One retaining piece should serve five shaft ends on a tracked mower, so that workshops stock a single spare. It keeps a keyed wheel from sliding off, and each end has an M8 thread for a countersunk screw with a 17.9 mm head.

Four of the ends are 25 mm across. They stop 1 mm inside the hub's face, which is at least 44 mm across. The fifth is 17 mm and ends 0.7 mm inside the floor of a pulley's recess, 36 mm across and 6.5 deep. Nothing may stand out of that recess, because a guard lies close by.

The keys take the torque. Sideways, the worst case is the machine's whole pull across a 30 degree slope, 860 N on one piece. Mud and wet grass rub past. That makes 1,500 a year.

The recess sets the outline: 34 mm across leaves 1 mm all round, and 6 mm thick stays 0.5 mm below its rim. On the 25 mm shafts the same disc still overlaps the hub by 4.5 mm, except at the keyway, where it reaches 0.7 mm past the corners and so still covers the slot. Because every shaft stops short of its hub, the screw presses the disc on the hub and not on the shaft's end.

The hole is 9 mm with a 90 degree countersink to 18 mm, so the screw's head lies flush and catches no grass. Below the cone 1.5 mm of straight hole remains. The outer rim has a 1.5 mm chamfer for the same reason.

It is a round piece with one cone, so I turn it from C45 bar. The 860 N is little for 6 mm of this steel. Tumbling takes off the burrs, and paint protects it.

The model, in CadQuery:

```python
"""End cap."""

import cadquery as cq

CAP_D = 34
CAP_T = 6
CAP_SINK = 18
CLEAR = {3: 3.4, 4: 4.5, 5: 5.5, 6: 6.6, 8: 9, 10: 11, 12: 13}

cap = (
    cq.Workplane("XY")
    .circle(CAP_D / 2)
    .extrude(CAP_T)
    .faces(">Z")
    .edges()
    .chamfer(1.5)
    .faces(">Z")
    .workplane()
    .cskHole(CLEAR[8], CAP_SINK, 90)
)

result = cap
```
